A short shaft carries the drive for a robot's last axis from a mitre gear to a spur gear; each wrist has two. Measure from the point where the mitre gears' axes cross. The mitre gear (module 4, 20 teeth, 30 mm bore) has its back at 77 mm. Ball bearings 30 × 72 × 19 stand at 77 to 96 and at 169 to 188. The spur gear, of 195 mm pitch diameter and 30 mm bore, has its hub from 188 to 232 and must be held endways from outside. Both gears take 8 × 7 × 40 keys. Another 30 mm shaft, on the mating gear's axis, ends 25 mm from the same point. Torque is 70 N m steady and 140 for seconds, in both directions. Production is 200 a year.

The bores fix the ends at 30 mm, so I check that size first. At peak the mitre's teeth push with 140 / 0.0343 = 4.1 kN, about 52 mm from the middle of the nearer bearing. That bends the shaft with 213 N m, or 80 MPa. Turned 42CrMo4 carries this in reversal, with its seats ground.

Between the bearings the shaft thickens to 38 mm. The two shoulders locate both inner rings, and the span gets stiffer. The bearing seats are ground to 30.015 mm for a tight fit. The gear seats are 29.97 mm, so the bearings slide over them without scraping and the gears go on by hand.

It starts at 25 mm, clear of the other shaft, and ends at 231.5. That is 0.5 mm inside the spur gear's hub, so a washer on the M6 thread in its end clamps the hub and not the shaft. Keyseats with round ends are milled under both gears.

The model, in CadQuery:

```python
"""Cross shaft."""

import math
import cadquery as cq

J6_SHAFT = (30, 0)
SMALL_BEARING = (30, 72, 19)
CARTRIDGE_IN = 77
CARTRIDGE_LIP = 188
SPUR_Y = -219
SPUR_W = 26
SMALL_KEY = (8, 7, 40, 4)  # wide, high, long, deep: DIN 6885; at 140 N m its flank in the hub, 3 high and 32 long between the round ends, bears 97 MPa
TIGHT = 0.015
SNUG = 0.03
THREADS = {6: (1, 6.6)}

MITRE_TOE = 25
SMALL_MITRE_KEY = 55
CROSS_BEARINGS = (CARTRIDGE_IN, CARTRIDGE_LIP - SMALL_BEARING[2])
CROSS_END = SPUR_W / 2 - SPUR_Y
# (diameter, up to z) for each step
CROSS_SHAFT = [
    (J6_SHAFT[0] - SNUG, CARTRIDGE_IN),
    (SMALL_BEARING[0] + TIGHT, CARTRIDGE_IN + SMALL_BEARING[2]),
    (38, CROSS_BEARINGS[1]),
    (SMALL_BEARING[0] + TIGHT, CARTRIDGE_LIP),
    (J6_SHAFT[0] - SNUG, CROSS_END - 0.5),
]
wide, high, long, deep = SMALL_KEY
CROSS_SHAFT_KEYS = [SMALL_MITRE_KEY, CARTRIDGE_LIP + 1 + long / 2]

end = CROSS_SHAFT[-1][1]
profile = [(0, MITRE_TOE)]
low = MITRE_TOE
for d, z in CROSS_SHAFT:
    profile += [(d / 2, low), (d / 2, z)]
    low = z
profile.append((0, end))

# Every outside corner is chamfered, except at low steps
shaft = (
    cq.Workplane("XZ")
    .polyline(profile)
    .close()
    .revolve(360, (0, 0), (0, 1))
    .faces("<Z or >Z")
    .edges()
    .chamfer(0.8)
    .edges("%CIRCLE")
    .edges(cq.selectors.RadiusNthSelector(-1))
    .chamfer(0.8)
)

# Keyseats on the +x side of the shaft
keyseats = (
    cq.Workplane("YZ", origin=(J6_SHAFT[0] / 2 - deep, 0, 0))
    .pushPoints([(0, z) for z in CROSS_SHAFT_KEYS])
    .slot2D(long, wide, 90)
    .extrude(high + 4)
)

# A hole with a thread of that depth, drilled two and a half pitches deeper
m, thread = 6, 18
pitch = THREADS[m][0]
r = (m - pitch) / 2
depth = thread + math.ceil(2.5 * pitch)
tapped = (
    cq.Workplane("XZ", origin=(0, 0, end))
    .polyline([
        (0, 0.5),
        (m / 2, 0.5),
        (m / 2, -thread),
        (r, -thread),
        (r, -depth),
        (0, -depth - 0.6 * r),
    ])
    .close()
    .revolve(360, (0, 0), (0, 1))
)

result = shaft.cut(keyseats).cut(tapped)
```
